- Blows air onto the front end of a 110 mm motor inside a vacuum pump's case.
- It rides on the motor's shaft, which turns at 1,450 rpm, counterclockwise seen from the shaft's end. The air must go toward the motor.
- Datum: the outer face of a counterweight on the shaft, z = 0, with z pointing away from the motor.
- Shaft: 11.97 mm across, with a flat 5 mm from its axis.
- A retaining clip, 18.5 mm across, sits on the shaft at z = 10.5.
- Wires pass nearby: stay within 50 mm of the axis.
- The air inside may reach an estimated 60 °C, and the pump runs all day.
- 3,000 a year.

Six plain blades on a hub, moulded in one piece, do this job. PA6 with 30% glass stays stiff at 60 °C, and at a tip speed of π × 0.076 × 1,450/60 = 5.8 m/s the blades are hardly loaded.

**Blades.** The fan is 76 mm across. Each blade spans 15 mm round the hub and rises 8 mm, a pitch of 28°, with the leading edge away from the motor so that air is pushed toward it. At the 36 mm hub a blade covers 49° of its 60° share. Seen along the axis none overlap, so the mould opens straight, without slides. Eight blades would have only 45° each and would overlap. The hub's wall has draft both ways. If it narrowed upward all over, by 0.01 mm of radius per mm, it would catch below the blades, where the lower mould half shapes it: at the leading edges, 8 mm up, that is an undercut of 0.08 mm. So below the blades the wall widens upward, from a radius of 17.75 mm at z = 0 to 17.83 mm at z = 8, and above them it narrows. Between the blades the two walls meet in a slanting step of at most 0.25 mm, where the mould halves shut.

**Hub.** It is 10 mm long in the 10.5 mm between counterweight and clip. A ring groove leaves walls of about 2 mm, close to the blades' 1.5 mm, so the hub doesn't sink or warp as it cools.

**Bore.** It is D-shaped, so the shaft's flat drives it. With 0.6° of draft it clears the shaft by 0.03 to 0.15 mm a side and slides on by hand.

The model, in OpenSCAD:

```openscad
// Front fan.

$fn = 192;

FRONT_FAN = [76, 36, 15];  // diameter, hub diameter, blade width
BLADES = 6;
BLADE_RISE = 8;
FAN_WALL = 2;
SHAFT_D = 12;
SHAFT_FLAT = 5;
SHAFT_DRAFT = 0.6;
HUB_L = 10;
eps = 0.01;


// One pitched blade, from the axis out along +x.
module blade(length, width) {
    w = width / 2;
    rotate([90, 0, 90])
        linear_extrude(length)
            polygon([[-w, 0], [w, BLADE_RISE], [w - 0.2, BLADE_RISE + 1.6], [0.2 - w, 1.9]]);
}


// Space under one blade, where the lower mould half shapes the hub.
// Its top lies inside the blade, and it slants down from the leading edge.
module under_blade(length, width) {
    w = width / 2;
    rotate([90, 0, 90])
        linear_extrude(length)
            polygon([
                [-w, -eps], [-w, 0], [0, BLADE_RISE / 2 + 1],
                [w, BLADE_RISE], [w + 1.5, 0], [w + 1.5, -eps]
            ]);
}


// Hub that widens upward below the blades and narrows upward above them,
// so that both mould halves draw off.
module hub_body(r, width) {
    cylinder(r1 = r - 0.25, r2 = r - 0.15, h = HUB_L);
    difference() {
        cylinder(r1 = r, r2 = r - 0.1, h = HUB_L);
        for (i = [0 : BLADES - 1])
            rotate([0, 0, i * 360 / BLADES])
                translate([r - 3.5, 0, 0])
                    under_blade(5, width);
    }
}


// Ring-shaped hollow between the shaft boss and the hub's rim, open below.
module hub_pocket(inner, outer, height) {
    rotate_extrude()
        polygon([
            [inner, -eps], [outer, -eps], [outer, 0],
            [outer - 0.2, height], [inner + 0.2, height], [inner, 0]
        ]);
}


// D-shaped bore that narrows upwards, with its flat on the +y side.
module shaft_bore(r, flat, height, draft) {
    slope = tan(draft);
    low = -eps;
    high = height + eps;
    intersection() {
        translate([0, 0, low])
            cylinder(r1 = r - low * slope, r2 = r - high * slope, h = high - low);
        rotate([90, 0, 90])
            linear_extrude(2 * r + 2, center = true)
                polygon([
                    [-r - 1, low], [flat - low * slope, low],
                    [flat - high * slope, high], [-r - 1, high]
                ]);
    }
}


module make_fan(d, hub, width) {
    difference() {
        union() {
            intersection() {
                for (i = [0 : BLADES - 1])
                    rotate([0, 0, i * 360 / BLADES])
                        blade(d / 2, width);
                cylinder(r1 = d / 2, r2 = d / 2 - 0.2, h = HUB_L);
            }
            hub_body(hub / 2, width);
        }
        hub_pocket(SHAFT_D / 2 + FAN_WALL, hub / 2 - FAN_WALL, HUB_L - FAN_WALL);
        shaft_bore(SHAFT_D / 2 + 0.13, SHAFT_FLAT + 0.13, HUB_L, SHAFT_DRAFT);
    }
}


make_fan(FRONT_FAN[0], FRONT_FAN[1], FRONT_FAN[2]);
```
